We need the front half of a relay socket's housing: the relay plugs into it, and it keeps eight 400 V circuits apart. Heights z count from the socket's back; the face is at z 26.

- Relay: eight 2.36 x 10 mm pins on a 17.45 mm circle, and a keyed post 8 x 15 mm.
- Terminal screws at (±4.15, ±26.1) and (±11.3, ±21.2): heads 5.6 mm wide, domed, tops at z 23.7. They are turned from the front and must never fall out.
- Round each screw a steel clamp, 5.8 x 5.4 mm, slides between z 10.3 and 20.8 and must not turn.
- Contact strips, 3.7 mm wide, have their tops at z 12.3, and rise to z 15.5 under the screws. The relay is pulled out with up to 80 N, which lifts each strip with 10 N.
- The rear half has a deck at z 8 that can be grooved 1 mm deep. Between the wires, from y = ±28 to ±31.7, grooves can go down to z 4.2. It meets the cover at z 21.4, with windows 2.4 x 1.7 mm in its side walls at y = ±25.
- M3 panel screws pass at x = ±15.
- Wires enter from both ends, in line with the screws, through guards on the rear half. These are 5.7 mm wide, reach z 14.5 and stand 1.8 to 4.6 mm outward of each screw.
- A wire that holds the relay down hooks into a window in each side wall of the rear half, at y = 0, 4.5 mm wide and with its top at z 15.8. The way there from the face must be open.
- V-0; 200,000 a year.

Everything is loaded from behind, so every cell can open to the rear. That lets an injection mould with two halves and no slides make the whole part, in PA6-GF30 V0.

- The face is 2 mm thick. Screw wells narrow from 5.3 mm to 4.9 mm above the 5.6 mm heads, which makes the screws captive.
- Cells 6 mm wide guide the clamps and stop them turning.
- Partitions, 1.3 mm at the root, reach z 7.2, which is 0.8 mm below the deck. Leakage has to go round their ends.
- Notched shoulders end on the strips at z 12.3 and hold them when the relay is pulled.
- Pin holes are 2.8 mm, chamfered, and lengthened by bosses to 4.2 mm of guide. The bore is 8.4 mm.
- Radial grooves 0.9 mm deep lengthen the surface between pins.
- Four barbs, 1 mm deep, snap into the windows. Each lies under an open notch, so the mould can form it without a slide.

CAD program (CadQuery, mm):

```python
"""Cover."""

import math

import cadquery as cq

WIDTH, LENGTH, DEPTH = 38, 65, 26
CORNER_R, EDGE_R = 2, 0.8
DRAFT = 0.5
WALL, PLAY = 1.2, 0.2
APRON_Z = 5.2
SEAM_Z = 21.4
FIX_Z = 22.6
DECK_Z = 8
STRIP_Z = 11.3
BAR_Z = 14.5
PIN_GUIDE_Z = 21.8
CEILING_Z = 24
PIN_R, PIN_HOLE, BORE = 17.45 / 2, 2.8, 8.4
KEY_W, KEY_R, KEY_ROUND = 2.5, 5.6, 0.9
PIN_BOSS, BOSS_RING_W = 4.6, 2
GROOVE_W, GROOVE_DEPTH, GROOVE_FROM, GROOVE_TO = 1.2, 0.9, 5, 12.6
INNER = INNER_X, INNER_Y = 4.15, 26.1
OUTER = OUTER_X, OUTER_Y = 11.3, 21.2
OUTER_ANGLE = 22.5
WELL = 5.3
WELL_LIP, CELL, RIB, TONGUE = 0.2, 6, 1.3, 1
CELL_WALL = (CELL + WALL) / 2  # from a screw to the middle of its cell's wall
SHOULDER = -12
GUARD_FROM = 1.8
BAR_TIP = 3.5
GUARD_TO = 4.6
MOUTH_W = 3.6
LEDGE_W = 0.35
LEDGE_H = 0.8
FUNNEL = 22
FIN_PITCH, FIN_FROM, FIN_TO = 8.3, 28, 31.7
FIN_RELIEF = 2
SIDE_Y, DECK_Y, CHEEK_X = 27.6, 29.1, OUTER_X + CELL / 2
SIDE_X, TAB_W = 17.2, 5.2
TAB_Y = SIDE_Y - TAB_W / 2
CATCH_W, CATCH_H = 2.4, 1.7
BARB, BARB_LAND = 1, 0.3
RECESS_X = 17.8
VEE_Y = 11.5
VEE_Z = 15.8
WINDOW_W = 4.5
FIX_X, FIX_HOLE, FIX_SEAT, FIX_SLOT_W, FIX_SLOT_L = 15, 3.2, 6, 1.8, 5.4
FIX_SLOT_DEPTH = 2.8
PILLAR_W = 7.6
STRIP_T = 1
STRIP_W = 3.7
CAGE_T = 0.9
CAGE_STROKE = 3.2
CLAMP_GAP = 0.1
BAR_TOP_Z, FORK_Z = BAR_Z + STRIP_T, STRIP_Z + STRIP_T
CAGE_Z = BAR_Z - CLAMP_GAP - CAGE_T
CAGE_SEAT_Z = CAGE_Z - CAGE_STROKE
SILL_Z = CAGE_SEAT_Z + CAGE_T + PLAY


def four(x, y):
    return [(x, y), (-x, -y), (-x, y), (x, -y)]


def level(z):
    return cq.Workplane("XY", origin=(0, 0, z))


def mirror_quarter(body):
    return body.mirror("YZ", union=True).mirror("XZ", union=True)


def spread(start, end):
    """How far the draft moves a wall between two levels."""
    return abs(end - start) * math.tan(math.radians(DRAFT))


def drafted(plan, start, end):
    """Extrudes a plan from one level to another; it narrows on the way."""
    prism = plan.extrude(abs(end - start), taper=DRAFT)
    if end < start:
        prism = prism.mirror("XY")
    return prism.translate((0, 0, start))


def block(x_from, x_to, y_from, y_to, start, end):
    """A drafted block, given by its sides at the start level."""
    prism = drafted(cq.Workplane("XY").rect(x_to - x_from, y_to - y_from), start, end)
    return prism.translate(((x_from + x_to) / 2, (y_from + y_to) / 2, 0))


def placed(shape, places):
    """Copies of a shape, one at each place."""
    return cq.Workplane("XY").pushPoints(places).eachpoint(lambda place: shape.moved(place))


SCREWS = four(*INNER) + four(*OUTER)


def at_terminals(width, start, end, wide_z, narrow_z):
    """A drafted block at each terminal; start and end count from its screw toward its wire."""
    middle = (start + end) / 2
    prism = drafted(cq.Workplane("XY").rect(width, end - start), wide_z, narrow_z)
    return placed(prism.val(), four(INNER_X, INNER_Y + middle) + four(OUTER_X, OUTER_Y + middle))


def pockets(width, start, end, top, bottom):
    """Cutters at the terminals, true to size at the top and wider below."""
    grow = spread(top, bottom)
    return at_terminals(width + 2 * grow, start - grow, end + grow, bottom, top)


def mouth(x, y, grow=0):
    """Outline of a wire entry, with all its sides moved out by the same amount"""
    lean = math.atan2(LEDGE_W, LEDGE_H)
    side = MOUTH_W / 2 + grow
    ledge = MOUTH_W / 2 - LEDGE_W + grow * math.tan(math.pi / 4 - lean / 2)
    ledge_z = BAR_Z - LEDGE_H + grow * math.tan(lean / 2)
    points = [(-side, SILL_Z - grow), (side, SILL_Z - grow), (side, ledge_z),
              (ledge, BAR_Z + grow), (-ledge, BAR_Z + grow), (-side, ledge_z)]
    return cq.Wire.makePolygon([cq.Vector(x + u, y, z) for u, z in points], close=True)


def wire_entries():
    """Eight funnels, and the slope behind the inner ones; the ledges for the bar's tip are left only in the base"""
    flare = (GUARD_TO - BAR_TIP) * math.tan(math.radians(FUNNEL))
    entries = (
        cq.Workplane("YZ")
        .polyline([(DECK_Y, APRON_Z), (FIN_TO, APRON_Z), (FIN_TO, SILL_Z), (INNER_Y + GUARD_TO, SILL_Z)])
        .close()
        .extrude(FIN_PITCH + RIB)
    )
    for x, y in (INNER, OUTER):
        sections = [mouth(x, y + GUARD_FROM), mouth(x, y + BAR_TIP), mouth(x, y + GUARD_TO, flare)]
        entries = entries.union(cq.Solid.makeLoft(sections, True))
    return mirror_quarter(entries)


def partitions(width, start, end):
    """The walls between the eight paths"""
    lane_x, end_y = (INNER_X + OUTER_X) / 2, FIN_FROM + width / 2
    half, diagonal = width / 2, width / 2 * math.sqrt(0.5)
    lane = (
        cq.Workplane("XY")
        .moveTo(lane_x - half, lane_x - half * (1 + math.sqrt(2)))
        .lineTo(lane_x + diagonal, lane_x - diagonal)
        .tangentArcPoint((lane_x + half, lane_x), relative=False)
        .lineTo(lane_x + half, FIN_FROM)
        .threePointArc((lane_x, end_y), (lane_x - half, FIN_FROM))
        .close()
    )
    walls = mirror_quarter(drafted(lane, start, end))
    for angle in (45, -45):
        strip = drafted(cq.Workplane("XY").rect(2 * math.sqrt(2) * lane_x, width), start, end)
        walls = walls.union(strip.rotate((0, 0, 0), (0, 0, 1), angle))
    walls = walls.union(drafted(cq.Workplane("XY").rect(width, 2 * end_y), start, end))
    walls = walls.union(drafted(cq.Workplane("XY").rect(2 * FIX_X - FIX_SEAT + width, width), start, end))
    core_r = BORE / 2 + WALL - width / 2 + spread(start, end)
    walls = walls.cut(drafted(cq.Workplane("XY").circle(core_r), end, start))
    # The wall round the keyway lets the cover into the base one way round only
    key_wall = drafted(cq.Workplane("XY").circle((KEY_W + RIB + width) / 2), start, end)
    return walls.union(key_wall.translate((0, KEY_W / 2 - KEY_R, 0)))


def vee_recess():
    """The V that leads the hold-down wire to its window in the right side."""
    return (
        cq.Workplane("YZ", origin=(RECESS_X, 0, 0))
        .polyline([(-WINDOW_W / 2, VEE_Z), (WINDOW_W / 2, VEE_Z), (VEE_Y, DEPTH), (-VEE_Y, DEPTH)])
        .close()
        .extrude(WIDTH / 2 - RECESS_X)
    )


tip_z, notch_w = DECK_Z + PLAY, STRIP_W + 1.5 * PLAY
recesses, recess_l = [(RECESS_X, 0), (-RECESS_X, 0)], 2 * (RECESS_X - FIX_X)

# Face and rim
outline = cq.Sketch().rect(WIDTH, LENGTH).vertices().fillet(CORNER_R)
cover = drafted(cq.Workplane("XY").placeSketch(outline), SEAM_Z, DEPTH)
cover = cover.faces(">Z").edges().fillet(EDGE_R)
cavity_h = CEILING_Z - SEAM_Z
cavity = (
    level(SEAM_Z)
    .rect(WIDTH - 2 * WALL, LENGTH - 2 * WALL)
    .extrude(cavity_h)
    .edges("|Z")
    .fillet(CORNER_R - WALL)
    .cut(level(SEAM_Z).pushPoints(four(SIDE_X, TAB_Y)).rect(4 * WALL, TAB_W + 2 * WALL).extrude(cavity_h))
    .cut(level(SEAM_Z).pushPoints(recesses).rect(2 * WALL, 2 * (VEE_Y + WALL)).extrude(cavity_h))
    .cut(
        level(SEAM_Z)
        .pushPoints(recesses)
        .slot2D(recess_l + FIX_SEAT + 2 * WALL, FIX_SEAT + 2 * WALL)
        .extrude(cavity_h)
    )
)
cover = cover.cut(cavity)

# A ring of bosses guides the pins
boss_ring = (
    level(CEILING_Z)
    .circle(PIN_R + BOSS_RING_W / 2)
    .circle(PIN_R - BOSS_RING_W / 2)
    .extrude(PIN_GUIDE_Z - CEILING_Z)
)
bosses = (
    level(CEILING_Z)
    .polarArray(PIN_R, OUTER_ANGLE, 360, 8)
    .circle(PIN_BOSS / 2)
    .extrude(PIN_GUIDE_Z - CEILING_Z)
)
cover = cover.union(boss_ring.union(bosses))

# Terminal blocks, post tube and cheeks of the outer bays
foot_x, foot_y = OUTER_X + CELL / 2 + WALL, OUTER_Y + CELL_WALL
back_y, fin_x = INNER_Y - CELL / 2 - WALL, FIN_PITCH + RIB / 2
blocks = (
    block(OUTER_X - CELL / 2 - WALL, foot_x, OUTER_Y - CELL / 2 - WALL, OUTER_Y + GUARD_TO, CEILING_Z, tip_z)
    .mirror("YZ", union=True)
    .union(block(-foot_x, foot_x, back_y, OUTER_Y + GUARD_TO, CEILING_Z, tip_z))
    .union(block(-fin_x, fin_x, back_y, INNER_Y + GUARD_TO, CEILING_Z, tip_z))
    .mirror("XZ", union=True)
)
cover = cover.union(blocks)
cover = cover.union(drafted(cq.Workplane("XY").circle(BORE / 2 + RIB), CEILING_Z, tip_z))
cover = cover.cut(wire_entries())
cheek = block(CHEEK_X, foot_x, foot_y, SIDE_Y, CEILING_Z, tip_z).union(
    block(CHEEK_X, SIDE_X, SIDE_Y - WALL, SIDE_Y, CEILING_Z, tip_z)
)
cover = cover.union(mirror_quarter(cheek))

# Pillars carry the panel screws' force down into the deck
pillar_z = DECK_Z - TONGUE
pillar_hole = FIX_HOLE + PLAY + 2 * spread(FIX_Z, pillar_z)
pillar = (
    drafted(cq.Workplane("XY").slot2D(recess_l + PILLAR_W, PILLAR_W), FIX_Z, pillar_z)
    .cut(drafted(cq.Workplane("XY").slot2D(recess_l + pillar_hole, pillar_hole), pillar_z, FIX_Z))
    .translate((RECESS_X, 0, 0))
    .intersect(drafted(cq.Workplane("XY").rect(2 * (RECESS_X - WALL), LENGTH), FIX_Z, pillar_z))
)
cover = cover.union(pillar.mirror("YZ", union=True))

# Partitions and the fins between the wire bays end in grooves of the base
cover = cover.union(partitions(RIB, CEILING_Z, tip_z - TONGUE))
fin = drafted(cq.Workplane("XY").rect(RIB, FIN_TO - FIN_FROM), CEILING_Z, APRON_Z - TONGUE + PLAY)
fin_y = (FIN_FROM + FIN_TO) / 2
cover = cover.union(placed(fin.val(), [(x, y) for x in (-FIN_PITCH, 0, FIN_PITCH) for y in (-fin_y, fin_y)]))
# The lower middle fin is cut back, and leads a screwdriver to the rail latch in the base
cover = cover.cut(
    cq.Workplane("YZ")
    .polyline([(-FIN_TO, CAGE_SEAT_Z), (-FIN_TO, APRON_Z - TONGUE), (FIN_RELIEF - FIN_TO, APRON_Z - TONGUE)])
    .close()
    .extrude(RIB, both=True)
)

# Notched shoulders keep the forks under their holes, and hold them when the relay is pulled
cover = cover.union(
    at_terminals(CELL + WALL + 2 * PLAY, SHOULDER - WALL, SHOULDER, CEILING_Z, STRIP_Z - STRIP_T)
)
cover = cover.cut(pockets(notch_w, SHOULDER - WALL, SHOULDER, FORK_Z, DECK_Z))

# Cells for the cages and screw heads, with notches for the bar and for the base's guard
for z, width, start, end in ((CEILING_Z, CELL, -CELL / 2, CELL / 2), (BAR_Z, CELL, 0, GUARD_TO + PLAY),
                             (BAR_TOP_Z + PLAY, notch_w, -CELL_WALL - WALL, BAR_TIP + PLAY / 2)):
    cover = cover.cut(pockets(width, start, end, z, DECK_Z - TONGUE))

# Relay socket 8: keyed bore, chamfered pin holes and creepage grooves
grow = spread(DEPTH, 0)
cover = cover.cut(drafted(cq.Workplane("XY").circle(BORE / 2 + grow), 0, DEPTH))
key = cq.Sketch().rect(KEY_W + 2 * grow, KEY_R + 2 * grow).vertices().fillet(KEY_ROUND + grow)
cover = cover.cut(drafted(cq.Workplane("XY").placeSketch(key), 0, DEPTH).translate((0, -KEY_R / 2, 0)))
cover = (
    cover.copyWorkplane(level(DEPTH))
    .polarArray(PIN_R, OUTER_ANGLE, 360, 8)
    .cskHole(PIN_HOLE, PIN_HOLE + 2 * PLAY, 90, DEPTH - PIN_GUIDE_Z)
)
cover = cover.cut(
    level(DEPTH)
    .polarArray((GROOVE_FROM + GROOVE_TO) / 2, -45, 270, 7)
    .slot2D(GROOVE_TO - GROOVE_FROM, GROOVE_W)
    .extrude(-GROOVE_DEPTH)
)
below_key = KEY_R + GROOVE_FROM - BORE / 2
cover = cover.cut(
    level(DEPTH)
    .center(0, -(below_key + GROOVE_TO) / 2)
    .slot2D(GROOVE_TO - below_key, GROOVE_W, 90)
    .extrude(-GROOVE_DEPTH)
)

# Screw wells, narrower than the heads beneath them: the screws go in from behind and are captive
well = cq.Solid.makeCone(WELL / 2 - WELL_LIP, WELL / 2, DEPTH - CEILING_Z, cq.Vector(0, 0, CEILING_Z))
cover = cover.cut(placed(well, SCREWS))

# Seats and holes for the panel screws
seat_w = FIX_SEAT + 2 * spread(FIX_Z, DEPTH)
seat = drafted(cq.Workplane("XY").slot2D(recess_l + seat_w, seat_w), DEPTH, FIX_Z)
cover = cover.cut(placed(seat.val(), recesses))
fixings = [(FIX_X, 0), (-FIX_X, 0)]
cover = cover.cut(level(FIX_Z).pushPoints(fixings).circle(FIX_HOLE / 2).extrude(-FIX_SLOT_DEPTH))
cover = cover.cut(level(FIX_Z).pushPoints(fixings).rect(FIX_SLOT_W, FIX_SLOT_L).extrude(-FIX_SLOT_DEPTH))
cover = cover.cut(vee_recess().mirror("YZ", union=True))

# Notches for the base's tabs, with a barb in each
grow = spread(SEAM_Z, DEPTH)
notch = drafted(
    cq.Workplane("XY").rect(WIDTH - 2 * SIDE_X + 2 * grow, TAB_W + 1.5 * PLAY + 2 * grow), DEPTH, SEAM_Z
)
cover = cover.cut(placed(notch.val(), four(WIDTH / 2, TAB_Y)))
catch_z = SEAM_Z + CATCH_H - PLAY
barb = (
    cq.Workplane("XZ", origin=(0, TAB_Y, 0))
    .polyline([(SIDE_X - PLAY, SEAM_Z), (SIDE_X, SEAM_Z), (SIDE_X + BARB, catch_z - BARB_LAND),
               (SIDE_X + BARB, catch_z), (SIDE_X - PLAY, catch_z)])
    .close()
    .extrude(CATCH_W / 2 - PLAY, both=True)
)
cover = cover.union(mirror_quarter(barb))

result = cover
```
